- Job: end the downward swing of a rope-driven foot lever, so that the rope cannot pull it into the frame.
- The lever's rope arm tapers from 10.5 mm radius at its pivot to 5.5 mm at 90 mm. It is bent 27° below the pad arm's line, 13.6 mm wide, and made of aluminium.
- The stop sits on an M4 cross screw, 69.5 mm behind and 44.5 mm above the pivot, between two frame walls 16 mm apart.
- The pad arm must stop between 51° and 53° below horizontal.
- Worst load: 1.9 kN from the arm, in an overrun.
- Dry laboratory; four pieces a year.

The screw's distance from the pivot is √(69.5² + 44.5²) = 82.5 mm. At 52° the arm's flank passes 5 mm from the screw's axis, so the stop is a plain 10 mm round. A millimetre on its diameter moves the end of travel by only about 0.35°, so a turned size needs no adjustment.

It is turned from 7075-T6 bar, 15.9 mm long. It slips between the walls with 0.1 mm to spare and becomes their spacer when the screw is tightened. The 4.2 mm bore clears the M4.

As a beam over 16 mm, with 1.9 kN spread over the arm's width, it sees 4.4 Nm. The tube's section modulus is 95 mm³, which gives 46 MPa, so steel would only add weight. Both ends have 0.5 mm chamfers.

The model, in CadQuery:

```python
"""Toe bumper."""

import cadquery as cq

BUMPER_L, BUMPER_BORE = 15.9, 4.2
d = 10

result = (
    cq.Workplane("XY")
    .circle(d / 2)
    .extrude(BUMPER_L / 2, both=True)
    .edges("%CIRCLE")
    .chamfer(0.5)
    .cut(cq.Workplane("XY").circle(BUMPER_BORE / 2).extrude(BUMPER_L, both=True))
)
```
